In humid rooms, water condenses on a freezer's steel door frame. Warm liquid propane on its way from the condenser shall keep that frame dry. In mm: x from the middle, y back from the front, z above ground.

- The frame's steel is 1 thick, its rear face at y 1. The gasket's middle runs at x ±280, z 324 and 1,676.
- A plastic profile covers the steel's back up to x ±277, down to z 331 and up to z 1,675. Its outer corners are rounded at 5.
- Keep the frame above the dew point at 30 °C and 75% humidity, about 25 °C.
- Inlet: a tube, bore 5.1, ends at x 167, y 638, z 262, open to the rear.
- Outlet: the drier's socket, bore 5.1, mouth x 85, y 678, z 59.4, open to the left. Both joints overlap by 10.
- Deck slots, 5.8 wide: x 167 and 215, y 668. Between deck and chamber, z 290 to 345 is free.
- The circuit holds only about 110 g of propane.
- 3,000 a year.

The liquid leaves the condenser warmer than the room, so a tube that carries it round the opening can replace an electric heater. It has to lie on the steel, close to the gasket.

The tube runs flat against the flange's back, 15 mm outside the opening's edge. That is within 5 mm of the gasket's middle, but for some 80 mm at the bottom where its two legs turn off, and 3.5 mm clear of the plastic profile, or about 1.9 mm at its rounded corners. Both legs go to the rear at 325 mm height, between chamber and deck, and down through their slots.

I use soft copper, 5 mm with a 0.7 mm wall. It bends cold, can be brazed and spreads heat well. The small bore saves propane: 10.2 mm² × 5.7 m is 58 cm³, or about 28 g of liquid. An 8 mm tube of the same wall would hold about 94 g, most of the charge.

At 5.7 m the loop is made in one piece on our 6 m bender, so no joint lies in the foam.

The model, in CadQuery:

```python
"""Frame loop."""

import cadquery as cq

SHEET = 1
PAN_Z = 50
OPEN_X = 268
ROOM_X = 236
ROOM_Z = (372, 1634)
STEP = OPEN_X - ROOM_X  # from the chamber's wall out to the opening's edge
OPEN_Z = (ROOM_Z[0] - STEP, ROOM_Z[1] + STEP)
SOCKET = 10
DRIER = cq.Vector(85, 678, PAN_Z + 9.4)
LOOP_D, LOOP_R, LOOP_OFF, TUBE_WALL = 5, 15, 15, 0.7
TAIL_Y = 668
RETURN_X = 215
LOOP_START = cq.Vector(167, 628, 262)


def loop_path():
    x, y, low, high, start = OPEN_X + LOOP_OFF, SHEET + LOOP_D / 2, OPEN_Z[0] - LOOP_OFF, OPEN_Z[1] + LOOP_OFF, LOOP_START
    return [start.toTuple(), (start.x, TAIL_Y, start.z), (start.x, TAIL_Y, low), (start.x, y, low), (-x, y, low), (-x, y, high),
            (x, y, high), (x, y, low), (RETURN_X, y, low), (RETURN_X, TAIL_Y, low), (RETURN_X, TAIL_Y, DRIER.z), (RETURN_X, start.y, DRIER.z),
            (DRIER.x - 30, start.y, DRIER.z), (DRIER.x - 30, DRIER.y, DRIER.z), (DRIER.x + SOCKET, DRIER.y, DRIER.z)]


points = loop_path()
radius = LOOP_R
d = LOOP_D
wall = TUBE_WALL

path = cq.Wire.makePolygon([cq.Vector(*p) for p in points]).fillet(radius)

result = (
    cq.Workplane("ZX", origin=points[0])
    .circle(d / 2)
    .circle(d / 2 - wall)
    .sweep(path)
)
```
